Crews who spray at dusk keep sight of a drone by a lamp at the end of each arm, and this part covers that lamp. It sits on a round metal holder: a flange 53 mm across, with a collar on it 48.9 mm across and 3 mm high. On the collar lies a circuit board, 38 mm in diameter and 1.6 mm thick, with three white LEDs and two screw heads. Light has to leave to the sides as well as straight out. Beyond the flange there is free space, except above and, on the two rear arms, below. Above, the plate under the motor reaches 3 mm past the flange's face, from 29 mm above the axis, and the motor 12 mm, from 44 mm above it. Below, a nozzle's fork, swung out for transport, reaches 5 mm past the flange's face, from 39.5 mm below the axis downward, and the rest of the nozzle leans out further. The lamp gives off 1.2 W, and the arm's end is easily knocked when the folded drone is carried and loaded. It is rinsed daily, and 2,000 are needed a year.

It must be clear and survive knocks, which points to polycarbonate; acrylic is as clear but cracks sooner. With 2,000 a year it is moulded.

The rim is 53 mm across to match the flange, and is bonded to the collar. A 2 mm wall would leave a 49 mm bore at the rim, 0.1 mm wider than the collar; 1° of draft takes back that 0.1 mm over the collar's 3 mm, so nothing would be to spare at the collar's top, and a lens moulded slightly small wouldn't seat. The bore therefore opens to 49.4 mm at the rim, where the wall is 1.8 mm, and narrows evenly up the skirt, without a step that a crack could start from. That leaves 0.3 mm at the collar's top. A skirt rises 17 mm, then steps in to a dome 36 mm across that ends 32 mm above the flange. Skirt and dome are both clear, so light leaves all round, and the rounded edges glance off what they knock against.

A hollow lug, 14 mm wide and 10 mm high, reaches 38 mm from the axis on one side, which must face down, as it would hit the motor's plate above; the skirt closes it off from the lamp. It juts 11.5 mm past the rim and can catch a knock, and polycarbonate cracks from sharp corners. So its outer edges and the corners where it meets the skirt are rounded to 1 mm, and the corners inside its hollow to 1 mm or more. Only its open edge stays square, as the mould parts there; it looks back along the arm. But for the opened bore, the wall is 2 mm throughout, with at least 1° of draft. I put the gate on the rim, so that its mark stays off the dome.

CAD program (CadQuery, mm):

```python
"""Lamp lens."""

import math
import cadquery as cq


def tan(degrees):
    return math.tan(math.radians(degrees))


LAMP_D = 53
LENS_WALL = 2
LENS_SKIRT, LENS_DOME, LENS_LUG = 17, (36, 32), (14, 38, 10)  # the dome's diameter and top; the lug's width, reach and height
LENS_PLAY, LENS_ROUND = 0.2, 1  # what the bore's radius gains at the rim, to pass over the collar; the radius of the lug's edges


def rounded(corners):
    """A sketch through (x, y) or (x, y, radius) corners."""
    points = [c[:2] for c in corners]
    sketch = cq.Sketch().polygon(points + points[:1])
    for c in corners:
        if len(c) > 2:
            sketch = sketch.reset().vertices(cq.NearestToPointSelector((c[0], c[1], 0))).fillet(c[2])
    return sketch.reset()


def lens_body(wall=0):
    r, dome, step, top = LAMP_D / 2 - wall, LENS_DOME[0] / 2 - wall, LENS_SKIRT - wall, LENS_DOME[1] - wall
    rim = r + LENS_PLAY if wall else r
    profile = rounded([(0, 0), (rim, 0), (r - step * tan(1), step, 6 - wall), (dome, step, 0.5 + wall), (dome - (top - step) * tan(1), top, 13 - wall), (0, top)])
    return cq.Workplane("XZ").placeSketch(profile).revolve(360, (0, 0, 0), (0, 1, 0))


def lens_lug(wall=0):
    """At the rim, on the -y side, which looks down in flight; its hollow is closed off from the lamp by the skirt."""
    width, reach, height = LENS_LUG
    plan = cq.Sketch().push([(0, -reach / 2)]).slot(reach - width, width - 2 * wall, 90).reset()
    if wall:
        plan = plan.circle(LAMP_D / 2, mode="s")
        plan = plan.reset().vertices(">Y").fillet(2 * LENS_ROUND).reset()  # the hollow's corners at the skirt
    return cq.Workplane("XY").placeSketch(plan).extrude(height - wall, taper=1).edges(">Z").fillet(LENS_ROUND)


lens = (
    lens_body()
    .union(lens_lug())
    .edges()
    .filter(lambda e: -LAMP_D / 2 < e.Center().y < -0.9 * LAMP_D / 2)
    .fillet(LENS_ROUND)  # the crease where the lug meets the skirt
    .cut(lens_body(LENS_WALL))
    .cut(lens_lug(LENS_WALL))
)

result = lens
```
